Two air lines of up to 10 bar pass through this module when a robot picks up a tool, and a user must be able to fit or remove it by hand. Its datums are the mating face (Z 0) and the flat it hangs on (X 0): the opposite module brings two spigots, 6.9 mm across and 4.6 mm long with sealing rings for a 7 mm bore and a 1 mm root fillet, at (16.3, ±5.7), and behind sit M7 push-in fittings with 4 mm of thread and 9.8 mm bodies. The flat has two T-pockets at Y ±7.5, open at the mating face, 6 mm wide for 2 mm and then 8.3 mm wide to 4.2 mm deep, with floors rounded about Z -3 and a 2.5 mm catch hole there; pressure pushes the module to those floors with 77 N, and 400 are made yearly.

Spigot and fitting share one axis, so one way serves each line: sealing bore in front, M7 thread behind. The program draws it 7 mm wide throughout, with the thread plain at its outer diameter. Drilled like that, it would leave no metal for the thread: the way is drilled 6 mm, opened to 7 mm only for the first 5 mm from the mating face, and tapped M7 from behind. 4.6 mm of spigot and 4 mm of thread leave 1.9 mm between them in a body 10.5 mm thick.

The bore's mouth is countersunk to 9.2 mm. It leads the sealing ring in and clears the spigot's root fillet, which is 8.9 mm across.

Two T-studs are milled in one piece with the block, with 0.05 mm of play a side. Their round ends rest on the pocket floors, so the 77 N of air load goes straight into the tool half. Each stud is bored 4 mm for a pressed-in ball plunger that clicks into the catch hole; the 5.9 mm neck leaves 0.95 mm of wall beside it.

Aluminium 7075-T6, milled and anodised, keeps the module light and its bores smooth.

The part in build123d (millimetres):

```python
"""Tool air housing."""

from math import radians, tan
from build123d import *

EDGE_R = 1
REAM_STOCK, REAM_RUN = 0.2, 0.6
MODULE_W, MODULE_CORNER_R = 25.5, 4
STUD_PITCH, STUD_Z = 15, -3
SEAT_NECK_W, SEAT_HEAD_W, SEAT_LIP, SEAT_DEPTH = 6, 8.3, 2, 4.2
STUD_PLAY = 0.05
PLUNGER_D = 4
PLUNGER_L = 5
PLUNGER_COLLAR = (4.6, 1)
PLUNGER_SINK_D = 4.7
AIR_L = 23
TOOL_AIR_T = 10.5
AIR_X = 16.3
AIR_PITCH = 11.4
SOCKET_D, SOCKET_CHAMFER = 7, 1.1
OUTWARD = (Align.MIN, Align.CENTER)
ABOVE = (Align.CENTER, Align.MIN)


def pair(x, y):
    return [(x, y), (x, -y)]


AIR_WAYS = pair(AIR_X, AIR_PITCH / 2)


def drilled(at, along, *steps, point=140, mouth=0):
    """The room of a hole: (diameter, depth) steps, the drill's point and a chamfered mouth."""
    first = steps[0][0] / 2
    outline, depth = [(0, 0), (first + mouth, 0)] if mouth else [(0, 0)], mouth
    for d, to in steps:
        outline += [(d / 2, depth), (d / 2, to)]
        depth = to
    outline.append((0, depth + steps[-1][0] / 2 / tan(radians(point / 2))))
    with BuildPart() as hole:
        with BuildSketch(Plane.XZ):
            Polygon(*outline, align=None)
        revolve(axis=Axis.Z)
    return Plane(at, z_dir=along).location * hole.part


def edges_at(builder, z):
    return builder.edges().filter_by(Plane.XY).filter_by_position(Axis.Z, z - 0.001, z + 0.001)


def stud_outline(width):
    """Two U shapes across y and z that run out at the mating face."""
    with BuildSketch() as studs:
        with Locations((STUD_PITCH / 2, 0), (-STUD_PITCH / 2, 0)):
            SlotCenterToCenter(-2 * STUD_Z, width, rotation=90)
        Rectangle(2 * MODULE_W, MODULE_W, align=ABOVE, mode=Mode.SUBTRACT)
    return studs.sketch


def module_outline(length):
    with BuildSketch() as outline:
        Rectangle(length, MODULE_W, align=OUTWARD)
        fillet(outline.vertices().group_by(Axis.X)[-1], MODULE_CORNER_R)
    return outline.sketch


def module_blank(length, thickness):
    """A block with two T-studs, bored for the click plungers."""
    with BuildPart() as blank:
        extrude(module_outline(length), amount=-thickness)
        fillet((edges_at(blank, 0) + edges_at(blank, -thickness)).filter_by(lambda e: e.center().X > EDGE_R), EDGE_R)
        for width, start, end in ((SEAT_NECK_W, 0, SEAT_LIP + STUD_PLAY), (SEAT_HEAD_W, SEAT_LIP + STUD_PLAY, SEAT_DEPTH - STUD_PLAY)):
            with BuildSketch(Plane.YZ.offset(-start)):
                add(stud_outline(width - 2 * STUD_PLAY))
            extrude(amount=start - end)
        for x, y in pair(STUD_PLAY - SEAT_DEPTH, STUD_PITCH / 2):
            steps = (PLUNGER_SINK_D, PLUNGER_COLLAR[1]), (PLUNGER_D, PLUNGER_L), (PLUNGER_D - REAM_STOCK, PLUNGER_L + REAM_RUN)
            add(drilled((x, y, STUD_Z), (1, 0, 0), *steps), mode=Mode.SUBTRACT)
    return blank.part


with BuildPart() as housing:
    add(module_blank(AIR_L, TOOL_AIR_T))
    with Locations(*AIR_WAYS):
        CounterSinkHole(SOCKET_D / 2, SOCKET_D / 2 + SOCKET_CHAMFER, counter_sink_angle=90)

result = housing.part
```
